Needed: 40 a year of the part that hangs a servo's box under a drone and closes the box's open top against rain.

Datum: the servo's axis at the box's underside; y toward the latch, z up.

- Box: 84 x 84 mm outside, 61 mm high, corner radius 5 mm. On each side, x = ±42, it takes 2.9 mm tapping screws at (y, z) = (−22, 12), (−29, 53) and (−15, 53).
- Cross member above: a box section from y = −43 to −13 and z = 85 to 105. Two M4 bolts run through it along y, at x = ±13, z = 95.
- The aircraft's belly is at z = 105.
- The servo's link leaves the box toward +y at z = 50. It pulls the box that way with 50 N, or 350 N if the latch jams in mid-swing.
- The box must come off for service without disturbing the cross member.

Lid, side lugs and bracket make one awkward shape in small numbers, so I print them together in PA12 powder.

The lid is a 3 mm plate with the box's outline. A cheek on each side, 4 mm thick and 30 mm wide, reaches down to z = 5, so that all three screws on a side go in from outside.

The link pulls 45 mm below the M4 bolts: 350 N x 0.045 m = 16 N m in a jam. Two faces meet this. A 4 mm wall, 50 mm wide, stands against the cross member's rear side and takes the bolts in 4.5 mm holes. A block fills the 24 mm between box and cross member and bears on its underside, which stops the box from tipping toward the latch.

The block is hollow, with 4 mm walls and a 3 mm top, and opens toward +y, where loose powder comes out. The wall ends 1 mm below the belly.

CAD program (CadQuery, mm):

```python
"""Servo hanger. The box's lid, with a cheek down each side and a neck up to the cross rail; origin on the servo's axis at the box's underside."""

import cadquery as cq

Z_BELLY = 600
CLEAR = {3: 3.4, 4: 4.5, 5: 5.5, 6: 6.6}
RAIL = (30, 20)
CROSS_Y = 233
Z_RAIL = Z_BELLY - RAIL[1]
HANGER_BOLT_X = 13
SERVO_Y = -205
SERVO_BOX = (84, 84, 61)
Z_SERVO_BOX = 495
CHEEK_T, CHEEK_W, CHEEK_Y, HANGER_HALF, HANGER_T = 4, 30, -22, 25, 4
CHEEK_SCREWS = [(CHEEK_Y + y, z) for y, z in ((0, 507), (-7, 548), (7, 548))]

width, length, height = SERVO_BOX
face = -CROSS_Y - RAIL[0] / 2 - SERVO_Y

lid = cq.Workplane("XY", origin=(0, 0, height)).rect(width, length).extrude(3).edges("|Z").fillet(5)
cheeks = (
    cq.Workplane("XY", origin=(0, 0, height + 3))
    .pushPoints([(s * (width / 2 + CHEEK_T / 2), CHEEK_Y) for s in (-1, 1)])
    .rect(CHEEK_T, CHEEK_W)
    .extrude(-(height - 2))
)
neck = cq.Workplane("XY", origin=(0, face - HANGER_T, height)).box(
    2 * HANGER_HALF, HANGER_T, Z_BELLY - 1 - Z_SERVO_BOX - height, centered=(True, False, False)
)
seat = cq.Workplane("XY", origin=(0, face - HANGER_T, height)).box(
    2 * HANGER_HALF, HANGER_T + RAIL[0], Z_RAIL - Z_SERVO_BOX - height, centered=(True, False, False)
)
pocket = cq.Workplane("XY", origin=(0, face, height + 3)).box(
    2 * (HANGER_HALF - HANGER_T), RAIL[0], Z_RAIL - Z_SERVO_BOX - height - 6, centered=(True, False, False)
)
bolts = (
    cq.Workplane("XZ")
    .pushPoints([(s * HANGER_BOLT_X, Z_RAIL + RAIL[1] / 2 - Z_SERVO_BOX) for s in (-1, 1)])
    .circle(CLEAR[4] / 2)
    .extrude(length, both=True)
)
screws = (
    cq.Workplane("YZ")
    .pushPoints([(y, z - Z_SERVO_BOX) for y, z in CHEEK_SCREWS])
    .circle(1.6)
    .extrude(width, both=True)
)

result = lid.union(cheeks).union(seat).union(neck).cut(pocket).cut(bolts).cut(screws)
```
